One rubber seal in a cable gland closes on sheaths of 16.5 mm and more. A removable sleeve inside it is to extend the range down to 11.7 mm.

Heights are from the seal's middle.

- The seal's bore is 21 mm, from -4.4 to +4.4. At height 0 it has a round groove 0.4 mm deep, of 0.9 mm radius.
- Beyond both ends, metal and plastic parts continue at 21 mm bore.
- Tightening squeezes the seal inward by enough to close a gap of about 2.25 mm all round.
- Sheaths of 11.7 to 16.5 mm are pushed through first.
- The sleeve must stay in place during that push. The electrician pulls it out by hand for thicker cable.
- It must seal against water 30 m deep, at -50 to +80 °C.
- 50,000 a year are needed.

The insert must pass the seal's squeeze on to the sheath, so it should deform like the seal. It is compression moulded silicone of 70 Shore A, which stays elastic at -50 °C.

The bore is 16.2 mm. An 11.7 mm sheath then leaves 2.25 mm to close all round. The insert's wall thickens to about 2.7 mm as it is squeezed inward, so the seal itself moves only (21 - 11.7 - 2 x 2.7) / 2 = 1.95 mm and keeps about 0.3 mm of its reach to press on the sheath. A 16.5 mm sheath only stretches the insert slightly. The wall is 2.4 mm.

It is 7 mm long and ends about 0.9 mm inside the seal at each end, so it does not stand in the cable's way. Both edges of the bore are chamfered 0.3 mm to lead the sheath in.

A round bead 0.4 mm high at mid-length snaps into the seal's groove. It is low enough to strip from the mould and to come out by hand. The part is symmetrical, so it fits either way up.

The model, in OpenSCAD:

```openscad
// Seal insert.

$fn = 96;

EDGE = 0.3;
OUTER_BORE = 21;
INSERT_BORE = 16.2;  // for thin cable; it pulls out by hand
INSERT_H = 7;
BEAD_R = 0.9;  // keeps the insert in the seal
BEAD_H = 0.4;

// Half section through the axis, chamfered at the bore.
module wall() {
    polygon([
        [INSERT_BORE / 2 + EDGE, -INSERT_H / 2],
        [OUTER_BORE / 2, -INSERT_H / 2],
        [OUTER_BORE / 2, INSERT_H / 2],
        [INSERT_BORE / 2 + EDGE, INSERT_H / 2],
        [INSERT_BORE / 2, INSERT_H / 2 - EDGE],
        [INSERT_BORE / 2, -INSERT_H / 2 + EDGE]
    ]);
    translate([OUTER_BORE / 2 + BEAD_H - BEAD_R, 0])
        circle(BEAD_R);
}

module insert() {
    rotate_extrude()
        wall();
}

insert();
```
